This is the floor of a metal cage for eight plug-in modules, 14.25 mm apart; 200,000 a year, up to 105 °C. Sizes in mm are from the port mouths and its top face.

Each module runs 0 to 0.4 up. Its post, 2.65 wide, 2.6 long, 0.65 deep, must catch on an edge at 2.35, hold 90 N outwards and let go when pressed from above.

Seven 0.25 port walls pass through at 5.2 (1 wide), 31 (up to 2 wide), and 11, 16, 21 and 26 (2 wide, but 2.3 at 11 and 21 in walls 1, 3, 6 from the right, at 16 and 26 in 2, 5, 7, at 11 and 16 in 4).

Side walls, 114.25 overall, come from above, with pins 2 wide at 11, 21, 31 (right) and 16, 26 (left), and catches at 10.9, 18.3, 27.2: 1.6 wide, 0.3 proud, square top at 1.88. Connectors start at 35.

The latch has to be a spring, so the floor is phosphor bronze, 0.25 mm, stamped in a progressive die and nickel plated. Each port gets a tongue 5.1 mm wide with a triangular hole. Beside the hole 1.98 mm is left, so 90 N gives 182 MPa.

A hump ahead of the hole takes the press that frees the post. A low module bends it by 1.13 mm. Over 8.5 mm of free length a rigid root would see about 645 MPa, above the yield of 550; the floor behind the root flexes and lowers that, which a test must confirm.

Slots for the 2.0 mm feet are 2.2 mm long, too short for a 2.3 mm foot, so a wrong wall will not seat. Flanges stand 0.03 mm outside the side walls. Their windows, 2.0 x 1.0 mm, snap over the catches with 0.12 mm to spare above. The flanges bend at 0.5 mm inside radius and are notched for the pins. The plate ends at 34 mm.

The model, in CadQuery:

```python
"""Floor.

x runs from the port mouths, y to the left from the middle, z up from the pin tips: the floor's top face is at z = 2.55.
"""

import cadquery as cq
from math import cos, radians, sin, sqrt, tan

PORTS = 8
PITCH = 14.25
PORT_H = 8.95
T = 0.25
CORNER_R = 0.12
GAP = 0.03  # between sheets that lap
HALF = (PORTS * PITCH + T) / 2
PORT_Y = [(i - (PORTS - 1) / 2) * PITCH for i in range(PORTS)]
DIVIDER_Y = [y + PITCH / 2 for y in PORT_Y[:-1]]
SEAT = 2.05
UNDER = SEAT + T
FLOOR = UNDER + T
ROOF = FLOOR + PORT_H
TOP = ROOF + T
SHOULDER_W = 2
ROW_A = [11, 21, 31, 39, 44]  # near wall and dividers A
ROW_B = [16, 26, 37, 46]  # far wall and dividers B
ROW_CENTRE = [16, 26, 36, 46]  # plain posts
DIVIDER_ROWS = [ROW_B, ROW_A, ROW_B, ROW_CENTRE, ROW_A, ROW_B, ROW_A]
SMALL_TAB_W = 1
SLOT_W, SLOT_PLAY = 0.4, 0.4
KEY_W, KEY_PLAY = 2.3, 0.2  # in their round-ended slots the keys set floor and cover to each other along the port
FOOT_X, FRONT_TAB_X, BACK_TAB_X = [11, 16, 21, 26], 5.2, 31  # through the floor
WIDE_FEET = [(ROW_A, (16, 26)), (ROW_B, (11, 21)), (ROW_CENTRE, (11, 16))]  # each kind seats in its own places only
CATCH_X = [10.9, 18.3, 27.2]
CATCH_L = 0.9
CATCH_H = 0.3
CATCH_Z = 3.65
STEP_LOSS = sqrt(2) - 1  # the length that a step at 45 degrees takes up, for each mm of its height
FLOOR_L, FLANGE_X, FLANGE_TOP, FLANGE_CHAMFER, FLANGE_RELIEF = 34, 7.5, 5.4, 1.5, 0.5
FLANGE_R = 2 * T  # the least that spring bronze takes
BEND_Y, BEND_Z = HALF + GAP - FLANGE_R, FLOOR + FLANGE_R  # the axis of a flange's bend
NOSE_L = FLANGE_X - FLANGE_RELIEF  # here the side walls stand on the floor
WINDOW_W, WINDOW_PLAY = 2, 0.12  # play over the catch, so that it snaps in before the wall lands on the floor
WINDOW_Z = BEND_Z + 2 * T  # the windows keep clear of the flange's bend
WINDOW_H = CATCH_Z + CATCH_L - STEP_LOSS * CATCH_H + WINDOW_PLAY - WINDOW_Z  # its upper edge locks on the catch's square end
LATCH_W, LATCH_SLIT, LATCH_ROOT, LATCH_RISE, LATCH_R = 5.1, 0.45, 8.9, 1.5, 0.75
SLIT_END = LATCH_ROOT + T  # the middle of the slits' round ends; the floor behind them flexes with the tongue
KNEE_X, CREST_X, HUMP_RISE = 1.7, 0.7, 25  # the module's slider presses this hump down, and the hole's edge clears the post
LIP_L, LIP_ANGLE = 1.1, 45
HOLE_X, HOLE_L, HOLE_W = 2.35, 2.8, 3.05


def bent_strip(midline, width, radius, thickness=T):
    """Sheet bent along a midline of (x, z) points, its width centred on y."""
    strip = cq.Workplane("XZ").moveTo(*midline[0])
    for path in (midline, midline[::-1]):  # up one face of the sheet and back down the other
        points = [cq.Vector(*point) for point in path]
        ways = [(b - a).normalized() for a, b in zip(points, points[1:])]
        sides = [cq.Vector(-way.y, way.x) * (thickness / 2) for way in ways]
        start, end = points[0] + sides[0], points[-1] + sides[-1]
        strip = strip.lineTo(start.x, start.y)
        for i, corner in enumerate(points[1:-1]):
            reach = (radius + thickness / 2) * tan(ways[i].getAngle(ways[i + 1]) / 2)
            a = corner - ways[i] * reach + sides[i]
            b = corner + ways[i + 1] * reach + sides[i + 1]
            strip = strip.lineTo(a.x, a.y).tangentArcPoint((b.x, b.y), relative=False)
        strip = strip.lineTo(end.x, end.y)
    return strip.close().extrude(width / 2, both=True)


def foot_width(row, x):
    """The width of a divider's key or shoulder where it passes through the floor."""
    return KEY_W if any(row == kind and x in wide for kind, wide in WIDE_FEET) else SHOULDER_W


def latch_midline():
    """The tongue from its root to its lip, in x and z."""
    low = UNDER + T / 2
    knee = low + (LATCH_ROOT - KNEE_X) * tan(radians(LATCH_RISE))
    crest = knee + (KNEE_X - CREST_X) * tan(radians(HUMP_RISE))
    lip = (CREST_X - LIP_L * cos(radians(LIP_ANGLE)), crest - LIP_L * sin(radians(LIP_ANGLE)))
    return [(SLIT_END, low), (LATCH_ROOT, low), (KNEE_X, knee), (CREST_X, crest), lip]


def latch_hole():
    return (
        cq.Workplane("XY")
        .polyline([(HOLE_X, -HOLE_W / 2 - CORNER_R), (HOLE_X + HOLE_L + CORNER_R, 0), (HOLE_X, HOLE_W / 2 + CORNER_R)])
        .close()
        .extrude(TOP)
        .edges("|Z")
        .fillet(CORNER_R)
    )


def latch_opening():
    """The room for a tongue, with a round-ended slit along each of its sides."""
    inner, outer = LATCH_W / 2, LATCH_W / 2 + LATCH_SLIT
    middle, tip = (inner + outer) / 2, SLIT_END + LATCH_SLIT / 2
    return (
        cq.Workplane("XY")
        .moveTo(0, -outer)
        .lineTo(SLIT_END, -outer)
        .threePointArc((tip, -middle), (SLIT_END, -inner))
        .lineTo(SLIT_END, inner)
        .threePointArc((tip, middle), (SLIT_END, outer))
        .lineTo(0, outer)
        .close()
        .extrude(TOP)
    )


def at_ports(part):
    """A copy of the part at each port."""
    return cq.Workplane("XY").pushPoints([(0, y) for y in PORT_Y]).eachpoint(lambda loc: part.val().moved(loc))


def floor_plate():
    """The floor between its flanges, open where the tongues lie."""
    relief_x, relief_y = NOSE_L + FLANGE_RELIEF / 2, BEND_Y - FLANGE_RELIEF / 2
    plate = (
        cq.Workplane("XY", origin=(0, 0, UNDER))
        .moveTo(0, -HALF)
        .lineTo(NOSE_L, -HALF)
        .lineTo(NOSE_L, -BEND_Y)
        .threePointArc((relief_x, -relief_y), (FLANGE_X, -BEND_Y))
        .lineTo(FLOOR_L, -BEND_Y)
        .lineTo(FLOOR_L, BEND_Y)
        .lineTo(FLANGE_X, BEND_Y)
        .threePointArc((relief_x, relief_y), (NOSE_L, BEND_Y))
        .lineTo(NOSE_L, HALF)
        .lineTo(0, HALF)
        .close()
    )
    for width in (KEY_W, SHOULDER_W):
        feet = [(x, y) for row, y in zip(DIVIDER_ROWS, DIVIDER_Y) for x in FOOT_X if foot_width(row, x) == width]
        plate = plate.pushPoints(feet).slot2D(width + KEY_PLAY, SLOT_W)
    plate = (
        plate.pushPoints([(BACK_TAB_X, y) for y in DIVIDER_Y])
        .slot2D(SHOULDER_W + SLOT_PLAY, SLOT_W)
        .pushPoints([(FRONT_TAB_X, y) for y in DIVIDER_Y])
        .slot2D(SMALL_TAB_W + SLOT_PLAY, SLOT_W)
        .extrude(T)
    )
    return plate.cut(at_ports(latch_opening()))


def flange_notches(side):
    """Cuts through a flange's bend, as x, width and top: one for each pin, and one up into the last near window."""
    pins = [(x, SHOULDER_W + SLOT_PLAY, BEND_Z) for x in (ROW_A if side < 0 else ROW_B) if x < FLOOR_L]
    return pins + [(CATCH_X[-1], WINDOW_W, WINDOW_Z + T)] if side < 0 else pins


def bent_flange(side):
    """A flange and its bend, with the windows that snap over the catches."""
    inner, outer = FLANGE_R, FLANGE_R + T
    slant = sqrt(0.5)
    flange = (
        cq.Workplane("YZ", origin=(FLANGE_X, 0, 0))
        .moveTo(side * BEND_Y, UNDER)
        .threePointArc((side * (BEND_Y + outer * slant), BEND_Z - outer * slant), (side * (BEND_Y + outer), BEND_Z))
        .lineTo(side * (BEND_Y + outer), FLANGE_TOP)
        .lineTo(side * (BEND_Y + inner), FLANGE_TOP)
        .lineTo(side * (BEND_Y + inner), BEND_Z)
        .threePointArc((side * (BEND_Y + inner * slant), BEND_Z - inner * slant), (side * BEND_Y, FLOOR))
        .close()
        .extrude(FLOOR_L - FLANGE_X)
        .faces("<X")
        .edges(">Z")
        .chamfer(FLANGE_CHAMFER)
    )
    windows = (
        cq.Workplane("XZ", origin=(0, side * (HALF + GAP + T / 2), 0))
        .pushPoints([(x, WINDOW_Z + WINDOW_H / 2) for x in CATCH_X])
        .rect(WINDOW_W, WINDOW_H)
        .extrude(T, both=True)
        .edges("|Y")
        .fillet(CORNER_R)
    )
    flange = flange.cut(windows)
    for x, width, top in flange_notches(side):
        notch = cq.Workplane("XY").box(width, 2 * (HALF - BEND_Y), top).translate((x, side * HALF, top / 2))
        flange = flange.cut(notch)
    return flange


tongue = bent_strip(latch_midline(), LATCH_W, LATCH_R).cut(latch_hole())
floor = floor_plate().union(at_ports(tongue))
for side in (-1, 1):
    floor = floor.union(bent_flange(side))

result = floor
```
